A robot's wheel motor is open on its inboard side. This part closes it, turns with the wheel and holds the bearing that locates the wheel along its shaft.
- Housing: outside 106, bore 93, six M3 threads on a 99.5 circle. Its open face is the datum.
- Bearing 17 × 35 × 10, inner side 8.5 inside the datum; about 350 N radial, 130 N axial. The outer ring turns under the load.
- A sleeve 22.5 in diameter must reach the bearing's inner ring from outside for pressing.
- A magnetic encoder ring, bore 42.1, outside 46, 5 long, goes round the bearing seat.
- A fixed circuit board begins 3.1 inside the datum, outward from radius 23.6.
- A fixed wall stands 6 outside the datum.
- The stator runs 0.5 from the magnets, so the bearing must be true to the housing.
- Dusty floors. 600 a year.

Turned from 6061-T6 bar, with the spigot and the bearing seat cut in one chucking, because the air gap depends on those two being concentric. The spigot is 92.96 mm, 0.04 under the bore, and 2 mm high, so it stays 1.1 mm clear of the circuit board.

The flange is 4 mm thick. That takes the countersunk M3 heads and leaves 2 mm to the fixed wall. The bearing seat stands in a boss 42 mm across with 3.5 mm of wall, which also carries the encoder ring. The seat is 0.02 under the bearing's 35 mm, since the outer ring would creep in a loose one. Across 35 mm the aluminium grows about 0.0004 mm per degree more than the steel, so a motor 50 degrees warmer would lose that grip; the outer ring is therefore also bonded in with retaining compound.

Behind the bearing a 2.5 mm shoulder takes the axial load that pulls the wheel outward; against the other direction the bearing is held by its tight seat and the compound. Its bore is 25 mm, so the pressing sleeve passes and bears on the inner ring alone. A thin lip, 116 across, runs round the outer edge.

The model, in CadQuery:

```python
"""Motor cover."""

import cadquery as cq

CLEAR = {2.5: 2.9, 3: 3.4, 4: 4.5, 5: 5.5, 6: 6.6}  # ISO 273 clearance holes
SUNK = {3: 6.72, 4: 8.96, 5: 11.2, 6: 13.44}  # ISO 10642 countersinks
HUB_D = 106
HUB_BORE = 93
COVER_T, LIP_D, LIP_T = 4, 116, 1.2
SPIGOT_H, BOSS_D, BOSS_H, COVER_BORE = 2, 42, 8.5, 25
COVER_PCD = 99.5
COVER_SCREWS = 6
INNER_BEARING = (17, 35, 10)
PRESS = 0.02
LEAD_IN = 0.5

INNER_SEAT = BOSS_H - INNER_BEARING[2]
INNER_SEAT_R = (INNER_BEARING[1] - PRESS) / 2
COVER_INSIDE = [
    (INNER_SEAT_R + LEAD_IN, BOSS_H),
    (INNER_SEAT_R, BOSS_H - LEAD_IN),
    (INNER_SEAT_R, INNER_SEAT),
    (COVER_BORE / 2, INNER_SEAT),
    (COVER_BORE / 2, -COVER_T),
]
SPIGOT_D = HUB_BORE - 0.04
COVER_OUTSIDE = [
    (BOSS_D / 2 - LEAD_IN, BOSS_H),
    (BOSS_D / 2, BOSS_H - LEAD_IN),
    (BOSS_D / 2, SPIGOT_H),
    (SPIGOT_D / 2 - LEAD_IN, SPIGOT_H),
    (SPIGOT_D / 2, SPIGOT_H - LEAD_IN),
    (SPIGOT_D / 2, 0),
    (HUB_D / 2, 0),
    (HUB_D / 2, LIP_T - COVER_T),
    (LIP_D / 2, LIP_T - COVER_T),
    (LIP_D / 2, -COVER_T),
]

cover = (
    cq.Workplane("XZ")
    .polyline(COVER_INSIDE + COVER_OUTSIDE[::-1])
    .close()
    .revolve(360, (0, 0, 0), (0, 1, 0))
    .faces("<Z")
    .workplane(origin=(0, 0, -COVER_T))
    .polarArray(COVER_PCD / 2, 0, 360, COVER_SCREWS)
    .cskHole(CLEAR[3], SUNK[3], 90)
)

result = cover
```
